Two spray pumps, a filter block and a battery socket have to hang below the equipment deck of a spraying drone. The datum is the deck's underside at mid-width, on the upright mounting face; depths are downward.

- Deck fixings: two M4 screws, 14 mm in front of the face, at ±40 mm across.
- Pumps: M4 at ±44 across, 106 and 168 deep, 0.38 kg each.
- Filter: M4 on the centre line, 188 and 249 deep, 0.24 kg.
- Socket: M4 screws from behind at ±60 across, 61 deep, 0.19 kg.
- Pumps, filter and socket all sit on the front. The pumps and the filter must come off from the front without a spanner behind.
- A spray tank stands 15 mm behind the face.
- A 20 mm battery strap passes round the back, centred 23 mm deep.
- The strap draws two battery packs, 1.75 kg each, into the socket from the front. Nothing else holds them fore and aft. Their near ends stand 26 mm in front of the face, 1 mm under the deck.
- Vibration, 2.3 g, wet chemicals.
- Make 200 a year.

Everything hangs from two screws in one horizontal row, so a single bent sheet does the job: an upright plate 258 mm deep with a 24 mm flange under the deck. The pumps, filter and socket weigh 1.2 kg, about 27 N at 2.3 g, centred some 140 mm deep. Fore and aft the panel also holds the packs, 3.5 kg or 79 N, at the socket's 61 mm: 106 N in all. At the deck that bends it by 27 x 0.14 + 79 x 0.061 = 8.6 N m. Even if all of this reached the 74 mm of sheet beside the upper window, the stress would be 8,600 / (74 x 3 x 3 / 6) = 78 MPa, and 5052-H32 bears about 117 in fatigue. The two screws, 10 mm from the flange's edge, take 430 N each, which is little for M4. I use 3 mm sheet for stiffness against the pumps' shaking.

The inside bend radius is 3 mm, equal to the thickness. 5052-H32 takes that, where 6061-T6 would tend to crack. Laser cutting and one bend need no tooling at this volume.

The six pump and filter holes are 5.4 mm, for clinch nuts pressed in from behind, so the screws go in from the front. The socket's two holes are plain 4.5 mm. The plate is 164 mm wide at the top and narrows to 112 at the foot. Two windows, 90 x 60 and 50 x 70 mm, save about 70 g.

The model, in FreeCAD:

```python
"""Pump panel."""

import FreeCAD as App
import Part
from FreeCAD import Vector
import math

CLEAR = {3: 3.4, 4: 4.5, 5: 5.5, 6: 6.6}  # clearance holes
ARM_Z = 625
BEAM_H = 50
FRAME_BOTTOM = ARM_Z - BEAM_H / 2
DECK_TOP = FRAME_BOTTOM
DECK_T = 3
CLINCH_HOLE = 5.4
PACK_SOCKET_FEET = [(-60, 536), (60, 536)]
PANEL_X, PANEL_H, PANEL_W, PANEL_SCREW, PUMP_Z, PUMP_Y = -112, 258, 164, (-126, 40), 460, 44
PUMP_FEET, FILTER_Z, FILTER_FEET = 31, 384, (-36, 25)
HANGER_T, HANGER_R, FLANGE = 3, 3, 24  # sheet thickness, inside bend radius, flange from the mounting face


def bore(at, way, d, depth):
    """A cutter for a round hole, from a point the given way."""
    return Part.makeCylinder(d / 2, depth, Vector(*at), Vector(*way))


def edges_along_x(shape):
    return [e for e in shape.Edges if e.BoundBox.YLength < 0.01 and e.BoundBox.ZLength < 0.01]


def window(y, z, width, height, r=6):
    """A cutter for a window with rounded corners through the hanging plate."""
    box = Part.makeBox(HANGER_T, width, height, Vector(-HANGER_T, y - width / 2, z - height / 2))
    return box.makeFillet(r, edges_along_x(box))


PANEL_SCREWS = [(PANEL_SCREW[0], s * PANEL_SCREW[1]) for s in (-1, 1)]
HANGER_OUT = HANGER_R + HANGER_T
DECK_UNDER = DECK_TOP - DECK_T
PANEL_NUTS = [*((s * PUMP_Y, PUMP_Z + e * PUMP_FEET) for s in (-1, 1) for e in (-1, 1)), *((0, FILTER_Z + z) for z in FILTER_FEET)]
PANEL_BOLTS = [(PANEL_X - x, y, CLEAR[4]) for x, y in PANEL_SCREWS]


def on_hanger(places):
    """The product's y and z on a hanging plate, which is fitted with its flange toward -x."""
    return [(-y, z - DECK_UNDER) for y, z in places]


def panel_plate():
    """The hanging plate below the bend, with its windows and the holes for the pack socket."""
    points = [(-56, -PANEL_H), (56, -PANEL_H), (PANEL_W / 2, -170), (PANEL_W / 2, -HANGER_OUT), (-PANEL_W / 2, -HANGER_OUT), (-PANEL_W / 2, -170)]
    outline = Part.makePolygon([Vector(0, y, z) for y, z in points + points[:1]])
    plate = Part.Face(outline).extrude(Vector(-HANGER_T, 0, 0))
    plate = plate.makeFillet(8, [e for e in edges_along_x(plate) if e.CenterOfMass.z < -10])
    cutters = [window(0, -54, 90, 60, 12), window(0, -136, 50, 70, 12)]
    cutters += [bore((0, y, z), (-1, 0, 0), CLEAR[4], HANGER_T) for y, z in on_hanger(PACK_SOCKET_FEET)]
    return plate.cut(cutters)


def bend_profile(y):
    """The flange and its bend, seen from the side."""
    def p(x, z):
        return Vector(x, y, z)

    def middle(r):
        return p(HANGER_R - r * math.sqrt(0.5), -HANGER_OUT + r * math.sqrt(0.5))

    edges = [
        Part.LineSegment(p(-HANGER_T, -HANGER_OUT - 1), p(0, -HANGER_OUT - 1)),
        Part.LineSegment(p(0, -HANGER_OUT - 1), p(0, -HANGER_OUT)),
        Part.Arc(p(0, -HANGER_OUT), middle(HANGER_R), p(HANGER_R, -HANGER_T)),
        Part.LineSegment(p(HANGER_R, -HANGER_T), p(FLANGE, -HANGER_T)),
        Part.LineSegment(p(FLANGE, -HANGER_T), p(FLANGE, 0)),
        Part.LineSegment(p(FLANGE, 0), p(HANGER_R, 0)),
        Part.Arc(p(HANGER_R, 0), middle(HANGER_OUT), p(-HANGER_T, -HANGER_OUT)),
        Part.LineSegment(p(-HANGER_T, -HANGER_OUT), p(-HANGER_T, -HANGER_OUT - 1)),
    ]
    return Part.Face(Part.Wire([e.toShape() for e in edges]))


width = PANEL_W
bolts = PANEL_BOLTS
nuts = PANEL_NUTS

bend = bend_profile(-width / 2).extrude(Vector(0, width, 0))
piece = bend.fuse(panel_plate()).removeSplitter()
holes = [bore((x, y, 0), (0, 0, -1), d, HANGER_T) for x, y, d in bolts]
holes += [bore((0, y, z), (-1, 0, 0), CLINCH_HOLE, HANGER_T) for y, z in on_hanger(nuts)]

result = piece.cut(holes)
Part.show(result)
```
